In the rear of a power shelf, bare 12 V copper lies between a steel floor and a steel cover. Its screw heads come within 1.35 mm of both. Insulate both faces: 1,000 pieces a year, two a shelf.

Measure forward from the shelf's rear face and sideways from its middle, right positive. The copper covers 226 to each side and reaches 216.5 forward. Partitions end at 228.5. At 0 and 178 either way, copper leaves through openings 40 wide, which also cut 3.6 into the floor.

These pass through or need bare steel:
- props at 0 and 178 either way, 22.5 forward, each standing on the floor's insulation with a foot 34 x 12, and with a key 6 x 12, 8 wide at its rounded root, that passes through the upper insulation into the cover
- on the floor, an earth stud at -145, 29.5 forward, with a lug 9 wide running 18 forward from it
- on the floor, M4 studs at -89, 80.5 and 120.5 forward.

It gets warm, and it must not feed a fire.

With 1.35 mm to share, the insulation has to be thin and stay put. Self-adhesive polycarbonate film of 0.5 mm, grade V0, leaves 0.85 mm of air under the screw heads.

The sheet is 470 mm wide and reaches 226.5 forward. It passes the copper by 9 mm at the sides and 10 in front, and stops 2 mm short of the partitions. Three tongues, 38 mm wide, run out to the rear face, past the floor's cut edge where the copper leaves.

Windows of 9 x 13 mm clear the props' keys, one of 12 x 26 bares the steel for the earth lug, and two 5 mm holes pass the studs. On the floor, the props' feet stand on the film, astride their windows. On the cover, the holes for studs and lug have no copper facing them, so they do no harm there. One steel-rule die therefore cuts both pieces, with the film laid the other way up for the cover.

The model, in OpenSCAD:

```openscad
/*
Liner. Self-adhesive film that insulates the copper; one shape serves floor and cover.

X runs to the right from the shelf's middle, seen from the front. Y runs back from the rack's front;
the shelf's rear face, from which the brief measures forward, is at Y = STOP.
*/

$fn = 96;

SIDES = [-1, 1];
FRONT = 195;  // the shelf's front face
LATCH = FRONT + 12;
STOP = LATCH + 787.5;
BUS_XS = [-178, 0, 178];
BULKHEAD = FRONT + 555;
DIVIDER_LEG = 16;
LINK_WINDOW = 40;
LINER = 0.5;
LINER_W = 470;
LINER_FRONT = BULKHEAD + DIVIDER_LEG + 2;
SUPPORT_Y = 972;
SUPPORT_L = 12;
SUPPORT_WALL = 2;
SUPPORT_KEY = 6;
SUPPORTS = [for (x = BUS_XS) [x, SUPPORT_Y]];
MAINS_X = -89;
MAINS_Y = 894;
MAINS_L = 28;
MAINS_STUDS = [for (s = SIDES) [MAINS_X, MAINS_Y + s * (MAINS_L / 2 + 6)]];
EARTH_STUD = [-145, 965];

module liner() {
    linear_extrude(LINER)
        difference() {
            union() {
                translate([-LINER_W / 2, LINER_FRONT])
                    square([LINER_W, STOP - 3 - LINER_FRONT]);
                for (x = BUS_XS)
                    translate([x, STOP - 3])
                        square([LINK_WINDOW - 2, 2 * 3], center = true);
            }
            for (p = SUPPORTS)
                translate(p)
                    square([SUPPORT_KEY + SUPPORT_WALL + 1, SUPPORT_L + 1], center = true);
            translate([EARTH_STUD[0], EARTH_STUD[1] - 7])
                square([12, 26], center = true);
            for (p = MAINS_STUDS)
                translate(p)
                    circle(d = 5);
        }
}

liner();
```
